- A port flange to ISO-K 250 on a high-vacuum chamber, opened often and sealed by the user's elastomer ring.
- Datum: the sealing face and its axis. Outside 290 mm, 12 mm thick.
- The user's centring ring enters a recess of 261 +0.2/0 mm, 4.5 mm deep. Its O-ring seals on the face outside that.
- Clamp claws hook into the back between 275 and 285 mm diameter, 2 mm deep.
- An optional bolt ring is retained by a wire ring of up to 5 mm wire, half sunk in the rim at mid-thickness.
- The chamber tube enters from the back: bore 248 mm, its end cut to 253 ±0.05 mm for 5.5 mm. It must be centred within 0.2 mm and joined gas-tight from the vacuum side.
- Atmosphere pushes the mate on with 5.4 kN. On the bottom port the chamber and its instrument add 1.2 kN. Baked at 150 °C.
- The lathe has no face-grooving tool.
- 200 a year.

Most of this flange is set by the standard; the tube joint is mine to choose. I turn it from a 304L ring, which welds to a stainless tube and keeps its corrosion resistance.

The socket is 253.2 mm, so the tube has 0.1 to 0.3 mm of play and sits at most 0.15 mm off the socket's centre. The socket itself may be 0.05 mm off the recess's axis, which just keeps within 0.2 mm. It is 5 mm deep, shorter than the 5.5 mm cut end, so the tube seats on its end. That puts the shoulder 7 mm from the face. With the recess 4.5 mm deep, a lip of 2.5 mm remains, equal to the tube wall at its cut end, and the two edges fuse evenly from inside. The bottom port's 6.6 kN shears that lip at about 3 MPa.

The land and recess are turned in one chucking so that they run true, with the land at Ra 0.8. The claw groove is milled. The rim groove has a 2.5 mm radius and leaves about 2 mm of steel to the claw groove's corner.

CAD program (FreeCAD, mm):

```python
"""ISO flange."""

import FreeCAD as App
import Part
from FreeCAD import Vector

EDGE_BREAK = 0.5
TUBE_D = 254
WALL = 3
BORE_D = TUBE_D - 2 * WALL
SPIGOT_D = TUBE_D - 1  # the tube's end is cut round to this
SOCKET_D, SOCKET_DEPTH = SPIGOT_D + 0.2, 5  # centres the flange on the tube's cut end
ISO_D, ISO_T = 290, 12
RECESS_D, RECESS_DEPTH = 261, 4.5  # takes the lip of the centring ring
CLAW_IN_D, CLAW_OUT_D, CLAW_DEPTH = 275, 285, 2  # groove for the clamps, in the back
RIM_GROOVE_R = 2.5  # for the wire ring that retains a bolt ring

# Half section as (radius, z), with the face on z = 0
section = [
    # bore
    (BORE_D / 2, -ISO_T + SOCKET_DEPTH),
    (BORE_D / 2, -RECESS_DEPTH - EDGE_BREAK),
    (BORE_D / 2 + EDGE_BREAK, -RECESS_DEPTH),
    # recess
    (RECESS_D / 2, -RECESS_DEPTH),
    (RECESS_D / 2, -EDGE_BREAK),
    (RECESS_D / 2 + EDGE_BREAK, 0),
    # rim
    (ISO_D / 2 - EDGE_BREAK, 0),
    (ISO_D / 2, -EDGE_BREAK),
    (ISO_D / 2, -ISO_T + EDGE_BREAK),
    (ISO_D / 2 - EDGE_BREAK, -ISO_T),
    # claw groove
    (CLAW_OUT_D / 2, -ISO_T),
    (CLAW_OUT_D / 2, -ISO_T + CLAW_DEPTH),
    (CLAW_IN_D / 2, -ISO_T + CLAW_DEPTH),
    (CLAW_IN_D / 2, -ISO_T),
    # socket
    (SOCKET_D / 2 + EDGE_BREAK, -ISO_T),
    (SOCKET_D / 2, -ISO_T + EDGE_BREAK),
    (SOCKET_D / 2, -ISO_T + SOCKET_DEPTH),
]
points = [Vector(r, 0, z) for r, z in section]
profile = Part.Face(Part.makePolygon(points + points[:1]))
flange = profile.revolve(Vector(0, 0, 0), Vector(0, 0, 1), 360)

rim_groove = Part.makeTorus(ISO_D / 2, RIM_GROOVE_R, Vector(0, 0, -ISO_T / 2))
result = flange.cut(rim_groove)
Part.show(result)
```
